Carriage for a mower's blade motor: it moves 50 mm up and down through a sealed floor. Origin on the motor's axis, z = 0 at the steel plate that clamps the bellows below, carriage at its highest; mm.

- Motor: 57 across, 62 long, 25 mm pilot, six M4 threads on radius 22, an O-ring 52 x 1.5 under its face.
- Bellows' lip: 2 thick, from radius 31.4 outward, to be squeezed to 1.5.
- Floor collar: bore 70, from z = 24.
- Rods, 8 across: (−43.9, −19.5) with a bush 10 x 16 long, and (0, 48).
- Lead nut at (−48, 0): body 10.2, flange seat at z = 103, 2.9 screws on radius 8.5 at 45 and 225 degrees.
- Stops: z = 111 above; below, rod sockets that meet it at z = 93.
- Magnet, 8 x 3, at (44, 0), top at z = 110.
- Walls at x = 55 and y = ±59.

The nut pushes with 250 N at most. Wet below, dry inside; 40,000 a year.

The carriage has to be the motor's seat, a moving wall against water, and a slide. One moulding in PA6 with 30% glass does all three: a deep cup with a flange at its top.

The cup is 70 mm across at the flange and tapers to about 68 at the foot. That is its draft, and it keeps the cup close inside the floor's collar over the whole stroke. The motor stands on a 3 mm floor, with the O-ring in a groove under its face. Outside, a step 1.5 mm high takes the bellows' lip.

The bush goes to the rod nearest the nut, 20 mm away. If the stop beside it takes the whole 250 N, its ends carry 250 x 20 / 16 = 310 N each, and the nut's push would jam it only above a friction of 0.4. Its boss is 18 mm high, with a lip under the bush. The other rod runs in a slot that points at the first, so it stops rotation and forgives spacing. These two bosses end at z = 93 and 111 and serve as the stops.

The part in build123d (millimetres):

```python
"""Motor cup, round the motor's axis. Heights count from the lawn: z = 118 here is z = 0 in the brief."""

import math
from functools import cache, partial
from build123d import *

WALL = 3
DRAFT = math.tan(math.radians(1))
PILOT = 3.3
SMALL_BOSS = 6
SMALL_PILOT = 2.3
DISC_AT = (231, -95)
CUP_FOOT_Z = 118
MOTOR_SCREW_R = 22
MOTOR_PILOT = 25
CUP_D = 70
CUP_TOP_Z = 221
ROD_R = 48
ROD_D = 8
BUSH_Z = (211, 229)
ROD_BUSH_D, ROD_BUSH_L, ROD_SLOT, LIP_R, LIP_SEAT = 10, 16, (8.25, 10, 2), 31.2, 1.5  # the bellows' lip lies between the cup and a steel plate
SCREW_AT = (DISC_AT[0] - ROD_R, DISC_AT[1])
HOME_AT = (DISC_AT[0] + 44, DISC_AT[1])
ROD_TURNS = (204, 90)
NUT_SCREW_R = 8.5
join, cut, keep = (partial(add, mode=mode, clean=False) for mode in (Mode.ADD, Mode.SUBTRACT, Mode.INTERSECT))


def rect(x0, x1, y0, y1, r=0):
    return [(x0, y0, r), (x1, y0, r), (x1, y1, r), (x0, y1, r)]


def about(x, y, length, width, r=0):
    return rect(x - length / 2, x + length / 2, y - width / 2, y + width / 2, r)


def polar(radius, count, start=0, centre=(0, 0)):
    return [(centre[0] + radius * math.cos(a), centre[1] + radius * math.sin(a)) for a in (math.radians(start + 360 * k / count) for k in range(count))]


def outline(corners, inset=0.0):
    """A closed wire through corners (x, y, radius), moved inward by inset."""
    if sum(a[0] * b[1] - a[1] * b[0] for a, b in zip(corners, corners[1:] + corners[:1])) < 0:
        corners = corners[::-1]
    points, ends = [Vector(x, y) for x, y, _ in corners], []
    for k, (here, (_, _, r)) in enumerate(zip(points, corners)):
        a, b = (here - points[k - 1]).normalized(), (points[(k + 1) % len(points)] - here).normalized()
        here += Vector(-a.Y - b.Y, a.X + b.X) * (inset / (1 + a.dot(b)))
        turn = math.atan2(a.cross(b).Z, a.dot(b))
        r = r and max(r - inset * math.copysign(1, turn), 0.4)
        reach = r * math.tan(abs(turn) / 2)
        ends.append((here - a * reach, a, here + b * reach, r))
    edges = []
    for (start, way, end, r), following in zip(ends, ends[1:] + ends[:1]):
        assert (following[0] - end).dot(following[1]) > 0, corners
        if r:
            edges.append(Edge.make_tangent_arc(start, way, end))
        edges.append(Edge.make_line(end, following[0]))
    return Wire(edges)


def block(corners, *levels, on=Plane.XY):
    """A drafted solid through one outline at several levels: (height, inset), or a height alone."""
    levels = [v if isinstance(v, tuple) else (v, 0) for v in levels]
    return Solid.make_loft([on.location * Pos(0, 0, h) * outline(corners, inset) for h, inset in levels], ruled=True)


def turned(profile, x=0, y=0, on=Plane.XY):
    """A solid of revolution through (radius, height), standing at x, y."""
    face = Face(Wire.make_polygon([(r, 0, h) for r, h in profile]))
    return on.location * Pos(x, y) * Solid.revolve(face, 360, Axis.Z)


def post(x, y, d, tip, root, slope=DRAFT, on=Plane.XY):
    """A boss or core pin, d across at its tip, that widens with its draft toward its root."""
    return turned([(0, tip), (d / 2, tip), (d / 2 + abs(root - tip) * slope, root), (0, root)], x, y, on)


def pilot(x, y, mouth, floor, d=PILOT, on=Plane.XY):
    """The cored hole of a thread-forming screw, d across at its mouth."""
    out = math.copysign(0.2, mouth - floor)
    return turned([(0, floor), (d / 2 - abs(mouth - floor) * DRAFT * 0.6, floor), (d / 2, mouth + out), (0, mouth + out)], x, y, on)


def rib(a, b, root, tip, thick=1.6, on=Plane.XY):
    """A straight rib from a to b, so thick at its tip."""
    across = Vector(a[1] - b[1], b[0] - a[0]).normalized() * (thick / 2)
    corners = [(p[0] + s * across.X, p[1] + s * across.Y, 0) for p, s in ((a, -1), (b, -1), (b, 1), (a, 1))]
    return block(corners, (tip, 0), (root, -abs(root - tip) * DRAFT * 0.6), on=on)


def toward(at, way, reach):
    return at[0] + reach * math.cos(math.radians(way)), at[1] + reach * math.sin(math.radians(way))


NUT_SCREWS = polar(NUT_SCREW_R, 2, 45, SCREW_AT)
SLOT_TURN = sum(ROD_TURNS) / 2 - 180  # the second rod's slot points at the first
MOTOR_Z, MOTOR_RING = CUP_FOOT_Z + WALL, (52, 1.5)  # an O-ring under the motor's face shuts the cup's floor
MOTOR_SCREWS = polar(MOTOR_SCREW_R, 3)
GUARD_SCREWS = polar(MOTOR_SCREW_R, 3, 60)


@cache
def make_motor_cup():
    """Carries the blade motor up and down the two rods."""
    r, (low, high), flange = CUP_D / 2, BUSH_Z, CUP_TOP_Z - WALL
    rods, nut, home = [toward((0, 0), turn, ROD_R) for turn in ROD_TURNS], (-ROD_R, 0), (HOME_AT[0] - DISC_AT[0], 0)
    nut_screws, slot = [(x - DISC_AT[0], y - DISC_AT[1]) for x, y in NUT_SCREWS], Plane(Pos(*rods[1]) * Rot(0, 0, SLOT_TURN))
    plan = [(-ROD_R - 13, -30, 10), (-14, -42, 12), (20, -42, 12), (52, -12, 14), (52, 12, 14), (12, ROD_R + 10, 12), (-14, ROD_R + 10, 12), (-ROD_R - 13, 14, 8)]
    with BuildPart() as cup:
        join(turned([(0, CUP_FOOT_Z), (LIP_R, CUP_FOOT_Z), (LIP_R, CUP_FOOT_Z + LIP_SEAT), (r - 0.9, CUP_FOOT_Z + LIP_SEAT), (r, flange + 1), (0, flange + 1)]))
        join(block(plan, flange, CUP_TOP_Z))
        join([turned([(0, low), (7.4, low), (7.5, flange + 1), (7.4, high), (0, high)], x, y) for x, y in rods])
        join(rib(toward((0, 0), ROD_TURNS[0], r - 1), rods[0], flange + 1, low + 0.5, 2))
        join([post(x, y, SMALL_BOSS, low + 0.5, flange + 1) for x, y in nut_screws] + [post(*home, 12, high - 1, flange + 1)])
        cut(turned([(0, MOTOR_Z), (r - 5, MOTOR_Z), (r - 4, MOTOR_Z + 1), (r - 2.7, CUP_TOP_Z + 1), (0, CUP_TOP_Z + 1)]))
        cut([post(0, 0, MOTOR_PILOT + 0.2, MOTOR_Z + 1, CUP_FOOT_Z - 1, 0)] + [post(x, y, 4.5, MOTOR_Z + 1, CUP_FOOT_Z - 1, 0) for x, y in MOTOR_SCREWS + GUARD_SCREWS])
        groove, depth = MOTOR_RING[0] / 2 - 0.2, MOTOR_Z - 0.76 * MOTOR_RING[1]
        cut(turned([(groove, depth), (groove + 2, depth), (groove + 2.05, MOTOR_Z + 0.5), (groove - 0.05, MOTOR_Z + 0.5)]))
        # one rod guides in a bush that stands on a lip; the other runs in a slot, and keeps the cup from turning
        cut([post(*rods[0], ROD_BUSH_D, high - ROD_BUSH_L, high + 1, 0), post(*rods[0], ROD_D + 0.5, high - ROD_BUSH_L + 1, low - 1)])
        cut(block(about(0, 0, *ROD_SLOT), (low - 1, -0.2), flange, CUP_TOP_Z, (high + 1, -0.2), on=slot))
        cut([post(*nut, 10.4, flange - 1, CUP_TOP_Z + 1, 0), post(*home, 8.1, high - 4, high, 0), post(*home, 7.6, high - 6, flange - 1)])
        cut([pilot(x, y, CUP_TOP_Z, low, SMALL_PILOT) for x, y in nut_screws])
    return cup.part


result = make_motor_cup()
```
